An outrunner motor, 42 mm across and 30 long, must be carried on the front of a carbon fuselage tube with a 22 mm bore, and be covered against the folding propeller blades that come to rest along it. Taking the front face of the motor's mounting plate as datum, the motor reaches 30 mm ahead, the tube begins 17 mm behind, and the plate is a disc of 42.96 by 4 mm with four radial M2 threads, 2 mm behind its face, and four 12 mm holes through it on a 29 mm circle, three for air and one for the leads; the blades' pivots are 38 mm ahead and 26 off the axis, and nothing may stand more than 24 mm from the axis where they fold. The motor gives up to 0.74 N m and 30 N of pull, needs cooling air from front to back, and sends three leads with 5 mm plugs, on an 8 mm circle, into the tube; 60 a year, outdoors.

Everything here is round and must run true to the shaft, so it is turned from 6061 bar. A cup of 46 mm outside and 44 inside leaves 1 mm of air round the motor. At the plate the bore steps to 43 mm. The wall there is 1.5 mm instead of 1, so four countersunk M2 screws can lie flush under the folding blades. A 41 mm shoulder stops the plate from behind.

A 45° cone leads down to a spigot of 21.8 mm, 40 long, which leaves a 0.1 mm bond line in the tube. At 10.9 mm radius the torque is only 68 N over some 2,700 mm² of glue. The spigot's 19 mm bore passes the plugs.

Air leaves by eight 7.5 mm holes in the cone, 353 mm² together. The front rim is chamfered by 0.3 mm for the hand that folds the blades.

CAD program (CadQuery, mm):

```python
"""Motor housing.

Z points aft from the front rim; the front face of the motor's plate, the brief's datum, is at z = 30.
HOUSING_Y, PLATE_Y and PLATE_SCREW_Y are counted from the aircraft's nose.
"""

import math

import cadquery as cq

LEAD_IN = 0.3
CLEAR = {2: 2.4, 2.2: 2.5, 2.5: 2.9, 3: 3.4, 4: 4.5}  # clearance holes by screw size
HOUSING_Y, MOTOR_LENGTH, PLATE_T = 25, 30, 4
PLATE_Y = HOUSING_Y + MOTOR_LENGTH  # the motor stands on the plate, its bell ahead
PLATE_SEAT_R = 21.5  # the housing is thicker here for countersunk screws, which the folded blades sweep over
PLATE_SCREW_Y = PLATE_Y + PLATE_T / 2
HOUSING_R, HOUSING_EDGE = 23, 0.3  # the rim is broken for the hand that folds the blades
HOUSING_OUT = [(HOUSING_R - HOUSING_EDGE, 0), (HOUSING_R, HOUSING_EDGE), (HOUSING_R, 34.5), (12.5, 45), (12.5, 47), (10.9, 47), (10.9, 86.5), (10.4, 87)]
HOUSING_IN = [(22.3, 0), (22, LEAD_IN), (22, MOTOR_LENGTH - 2), (PLATE_SEAT_R, MOTOR_LENGTH - 1), (PLATE_SEAT_R, MOTOR_LENGTH + PLATE_T),
              (20.5, MOTOR_LENGTH + PLATE_T), (9.5, 45.5), (9.5, 87)]
HOUSING_VENT, OUTLET_D, OUTLETS = (17.75, 39.75), 7.5, 8  # on the cone
QUARTERS = (0, 90, 180, 270)


def radial(radius, angle, z, rise=0):
    """A workplane on a surface about Z, facing outward; rise is the aft slope of its normal."""
    c, s = math.cos(math.radians(angle)), math.sin(math.radians(angle))
    return cq.Workplane(cq.Plane(origin=(radius * c, radius * s, z), xDir=(-s, c, 0), normal=(c, s, rise)))


housing = cq.Workplane("XZ").polyline(HOUSING_OUT + HOUSING_IN[::-1]).close().revolve(360, (0, 0), (0, 1))

for a in QUARTERS:
    housing = housing.copyWorkplane(radial(HOUSING_R, a, PLATE_SCREW_Y - HOUSING_Y)).cskHole(CLEAR[2], 2 * 1.12 * 2, 90, depth=3)

for a in range(0, 360, 360 // OUTLETS):
    housing = housing.copyWorkplane(radial(HOUSING_VENT[0], a, HOUSING_VENT[1], rise=1)).hole(OUTLET_D, 3)

result = housing
```
